- Four of these hold two steel plates apart in the body of an indoor robot.
- Datum: top of the lower plate. The upper plate's underside lies 175 mm higher.
- Both plates are 4 mm thick and have a 5.5 mm hole on the upright's axis, for an M5 × 12 screw from outside.
- Load on each: up to about 350 N along its axis, from the payload, a person leaning on top and a push at the head; and about 20 N sideways.
- The four must agree in length, or the upper plate twists.
- Dry, hidden, 0 to 40 °C.
- Demand: 4,000 a year.

This is a strut with a screw in each end, so it should cost little more than a saw cut. Slotted 20 × 20 profile in 6063-T6 is stock material and already has a core hole of the right size for an M5 thread. It is sawn to 175 mm and tapped at both ends, with no turning or milling.

The section has about 190 mm² of metal, so 350 N gives under 2 MPa. The 20 mm width matters more: it gives each end a broad, square seat that resists the sideways load.

The threads are 13.5 mm deep. A 12 mm screw uses 8 mm of that after passing the plate, so it can't bottom out before it clamps.

The model, in CadQuery:

```python
"""Upright."""

import cadquery as cq

FLOOR_Z, FLOOR_T = 241, 4
DOOR_DECK_Z = 420
PITCH = {3: 0.5, 4: 0.7, 5: 0.8, 6: 1, 8: 1.25}
UPRIGHT_W = 20
UPRIGHT_SLOT = (6, 1.8, 11, 6)

UPRIGHT_L = DOOR_DECK_Z - FLOOR_Z - FLOOR_T
THREAD_L = {5: 13.5, 6: 15, 8: 17}  # depth of the threads in the ends of posts


def upright_section():
    """The corners of the slotted 20 x 20 profile."""
    mouth, lip, width, depth = UPRIGHT_SLOT
    half = UPRIGHT_W / 2
    slot = [(half, mouth / 2), (half - lip, mouth / 2), (half - lip, width / 2), (half - lip - 1.4, width / 2), (half - depth, width / 2 + lip + 1.4 - depth)]
    side = [*[(x, -y) for x, y in slot], *slot[::-1], (half, half)]
    corners = []
    for _ in range(4):
        corners += side
        side = [(-y, x) for x, y in side]
    return corners


upright = (
    cq.Workplane("XY")
    .polyline(upright_section())
    .close()
    .extrude(UPRIGHT_L)
    .faces(">Z")
    .workplane(origin=(0, 0, 0))
    .hole(5 - PITCH[5])
)
for end in ("<Z", ">Z"):
    upright = upright.faces(end).workplane(origin=(0, 0, 0)).circle(5 / 2).cutBlind(-THREAD_L[5])

result = upright
```
